- Part of a spring-applied disc brake: it passes the spring's force to a friction pad, and is pulled back to free the brake.
- It slides in a 38 mm bore in an aluminium calliper. The bore ends 5 mm beyond the plunger's pad side when the brake is on.
- Pad side: a glued puck, 36 mm across and 8 mm thick.
- Other side: a coil spring, 37 mm outside, pressing the pad on with up to 2.6 kN; inside it a cylinder's rod with an M10 end, 14 mm long, which pulls with up to 3.0 kN.
- The braked disc drags the pad sideways with up to 1.0 kN.
- Travel: 1.5 mm, plus wear.
- Space between pad and spring: 22 mm.
- Oil mist. 120 a year.

A short piston does three jobs here: it seats a spring, backs a pad and takes side drag. It is turned from C45 bar, 37.92 mm across, which leaves 0.04 mm a side in the bore: free to slide, with little room to tip.

The full 22 mm is used as guide length, of which the chamfers leave 20.4 mm. The drag then presses on the bore with 1,000 / (37.9 × 20.4) = 1.3 MPa on average. But it acts on the puck's face, 8 + 11 = 19 mm from the middle of the guide, and so tips the plunger: at the rim next to the pad the pressure can reach 1.3 × (1 + 6 × 19 / 20.4), about 8.5 MPa. The aluminium bears that: it yields only above 200 MPa, and the plunger hardly slides while the disc drags. The flat ends give the spring a seat over nearly its whole width and the puck a gluing face out to its rim.

The M10 thread goes right through, so it is drilled and tapped from one end while the piece is still on the bar. The rod's 14 mm of thread carries 3.0 kN, about 57 MPa in its core. Both rims have 0.8 mm chamfers, which help the plunger into its bore. The steel is blackened.

The part in FreeCAD (millimetres):

```python
"""Plunger."""

import FreeCAD as App
import Part
from FreeCAD import Vector

LEAD = 0.8
PLUNGER_D = 38
PLUNGER_H = 22

plunger = Part.makeCylinder((PLUNGER_D - 0.08) / 2, PLUNGER_H)
rims = [e for e in plunger.Edges if isinstance(e.Curve, Part.Circle)]
plunger = plunger.makeChamfer(LEAD, rims)

hole = Part.makeCylinder(10 / 2, PLUNGER_H + 2, Vector(0, 0, -1))

result = plunger.cut(hole)
Part.show(result)
```
